Please design the housing that holds a robotic mower's cutter motor, dry above and wet below. It travels up and down as one with the motor.

Take z = 0 at the underside, on the shaft's axis. The motor is 50 mm across and 52 long, with a 16 x 2 mm pilot and four M4 screws on a 38 mm circle, driven from below. Its 8 mm shaft points down through an 8 x 16 x 4 lip seal. A spinning hub below has a collar of 22.6 mm bore that rises to z = -2; the hub's face is at -6.

At z = 68 a carrier is fixed by four 3.9 mm screws at radius 39.5, on the diagonals. A guard hangs from four more at radius 33, and clamps the 1.5 mm flange of a rubber bellows to the underside, where its bead seals at radius 42. A drum, 68 mm over its ramp, hangs inside round the motor, down to z = 27. Until the lid is on, something must keep it upright. Its ramp's middle is at z = 71 toward the nose and falls 50 mm a turn, anticlockwise from above. A fork on the carrier holds the ramp toward the nose. The motor's 5 mm lead rises between drum and housing, toward the tail.

Outside, stay within 90 mm diameter. Peak torque 0.36 N m. 30,000 a year.

The cup carries a motor by its floor and must stay true to the shaft, so I mould it in glass-filled nylon with 3 mm walls and floor.

It is 88 mm across at the rim and narrows downward for the mould. That leaves 41 mm of inside radius at the top, enough for the drum's 34 and the lead beside it. The carrier's screws go into four columns that grow out of the wall, with 3.4 mm holes 32 mm deep. The columns come closest to the ramp, and clear it by 1.3 mm. Each column is cored from below as well, so it doesn't sink.

The guard's screws enter blind bosses, so they open no path for water. The motor's screws do pass the floor, and each has a seat for an O-ring.

Under the floor a 21 mm spigot houses the lip seal and reaches into the hub's collar, 0.8 mm clear all round. Clippings must climb over the collar before they meet the seal.

Two fins stand 0.6 mm under the ramp, 110° either side of the nose, and keep the drum upright together with the carrier's fork.

The part in CadQuery (millimetres):

```python
"""Motor cup. Its underside, the brief's z = 0, lies at z = 82 here (CUP_Z); the nose is toward -y."""

import math
import cadquery as cq

WALL = 3
PILOT_4, CLEAR_4, BOSS_4 = 3.2, 4.5, 8.4  # core of the columns, clearance of the motor's M4 screws, boss for a 3.9 mm screw
PILOT_GLASS = 3.4  # for 3.9 mm screws in glass-filled nylon
RING_SEAT, RING_SEAT_DEPTH = 3.6, 1.2  # an O-ring of 1.5 mm cord round a screw: the seat is this much wider than the screw
BLEND = WALL / 2
ROOT_BLEND = WALL / 3
CUT_HIGH = 60
CUT_STEP = 5
STEP_ANGLE = 36
LEAD = CUT_STEP * 360 / STEP_ANGLE
DRUM_R = 29
RAMP_T = 3
RAMP_Z = 153
FORK_AT, DRUM_RESTS = -90, (110, 250)  # the carrier's fork is toward the nose; the rests count from it
CUP_Z, CUP_TOP, CUP_R, CUP_FLOOR, COLUMN_R = CUT_HIGH + 22, CUT_HIGH + 90, 44, 3, 39.5
DIAGONALS = (45, 135, 225, 315)
GUARD_SCREW_R = 33
MOTOR_PCD = 38
MOTOR_PILOT = 16
SPINDLE_D = 8
LABYRINTH = (11.3, 13.3, 4)  # inner and outer radius, height


def slope(degrees):
    return math.tan(math.radians(degrees))


def cone(d, z0, z1, draft=1.0, at=((0, 0),)):
    """Rounds of diameter d at z0, which narrow toward z1."""
    plane = cq.Plane(origin=(0, 0, z0), xDir=(1, 0, 0), normal=(0, 0, z1 - z0))
    height = abs(z1 - z0)
    solid = cq.Solid.makeCone(d / 2, d / 2 - height * slope(draft), height).moved(cq.Location(plane))
    return cq.Workplane("XY").pushPoints(at).eachpoint(lambda loc: solid.moved(loc))


def polar(radius, *angles):
    return [(radius * math.cos(math.radians(a)), radius * math.sin(math.radians(a))) for a in angles]


def ramp_height(angle):
    """The middle of the drum's left-handed ramp; the carrier's fork stands at angle 0."""
    return RAMP_Z - angle * LEAD / 360


floor, draft = CUP_Z + CUP_FLOOR, 0.8


def column_root(edge):
    """The edges round the floor, and those between the columns and the wall."""
    c = edge.Center()
    on_wall = 40 < math.hypot(c.x, c.y) < 41 and abs(c.y) > 1 and c.z < CUP_TOP - 1
    return abs(c.z - floor) < 0.1 or on_wall


def fin_root(edge):
    """The edges where the fins meet the floor and the wall."""
    c = edge.Center()
    r, angle = math.hypot(c.x, c.y), math.degrees(math.atan2(c.y, c.x))
    at_fin = r > DRUM_R and any(abs(angle - FORK_AT - rest) < 3 for rest in DRUM_RESTS)
    return at_fin and floor - 0.1 < c.z < CUP_TOP - 5 and (c.z < floor + 2 or 39 < r < 42)


def circle_at(z, radius):
    return lambda edge: abs(edge.Center().z - z) < 0.1 and abs(edge.radius() - radius) < 0.1


cup = cone(2 * CUP_R, CUP_TOP, CUP_Z, draft).cut(cone(2 * (CUP_R - WALL), CUP_TOP, floor, draft))

# columns, which widen toward the floor
depth = CUP_TOP - floor + 1
spread = depth * slope(0.6)
column_top = cq.Sketch().rect(12, 7.8).vertices().fillet(3.7)
column_foot = cq.Sketch().rect(12 + 2 * spread, 7.8 + 2 * spread).vertices().fillet(3.7 + spread)
column = (
    cq.Workplane("XY", origin=(COLUMN_R + 2.1, 0, CUP_TOP))
    .placeSketch(column_top, column_foot.moved(cq.Location(cq.Vector(0, 0, -depth))))
    .loft()
    .intersect(cone(2 * CUP_R - WALL, CUP_TOP, CUP_Z, draft))
)
for angle in DIAGONALS:
    cup = cup.union(column.rotate((0, 0, 0), (0, 0, 1), angle))
cup = cup.edges().filter(column_root).fillet(BLEND)

columns = polar(COLUMN_R, *DIAGONALS)
cup = cup.cut(cone(PILOT_GLASS, CUP_TOP, CUP_TOP - 32, 0.5, columns))
cup = cup.cut(cone(PILOT_4, CUP_Z, CUP_Z + 33, 0.5, columns))  # cores the column

for angle in DRUM_RESTS:  # two fins stand just under the ramp, and keep the drum upright while the lid goes on
    fin = (
        cq.Workplane("XY", origin=(DRUM_R + 7, 0, floor - 1))
        .rect(12, 2.6)
        .extrude(ramp_height(angle) - RAMP_T / 2 - 0.6 - (floor - 1), taper=0.5)
    )
    cup = cup.union(fin.rotate((0, 0, 0), (0, 0, 1), FORK_AT + angle))
cup = cup.edges().filter(fin_root).fillet(ROOT_BLEND)

guard_screws = polar(GUARD_SCREW_R, *DIAGONALS)  # blind, as they start on the wet side
boss_d = BOSS_4 - 0.4
cup = cup.union(cone(boss_d, floor - 1, CUP_Z + 15, at=guard_screws))
cup = cup.cut(cone(PILOT_GLASS, CUP_Z, CUP_Z + 12.5, 0.5, guard_screws))
cup = cup.edges("%CIRCLE").filter(circle_at(floor, boss_d / 2 - slope(1))).fillet(ROOT_BLEND)

seal_d = 2 * LABYRINTH[0] - 1.6
cup = cup.union(cone(seal_d, CUP_Z, CUP_Z - 5))  # houses the lip seal
cup = cup.edges("%CIRCLE").filter(circle_at(CUP_Z, seal_d / 2)).fillet(BLEND)

inside = cq.Workplane("XY", origin=(0, 0, floor))
cup = cup.cut(inside.circle(MOTOR_PILOT / 2).extrude(-(CUP_FLOOR + 3.5)))
cup = cup.cut(inside.circle((SPINDLE_D + 3) / 2).extrude(-(CUP_FLOOR + 6)))
motor_screws = inside.polarArray(MOTOR_PCD / 2, 0, 360, 4)
cup = cup.cut(motor_screws.circle(CLEAR_4 / 2).extrude(-CUP_FLOOR))
cup = cup.cut(motor_screws.circle((4 + RING_SEAT) / 2).extrude(-RING_SEAT_DEPTH))  # O-ring 4 x 1.5

result = cup
```
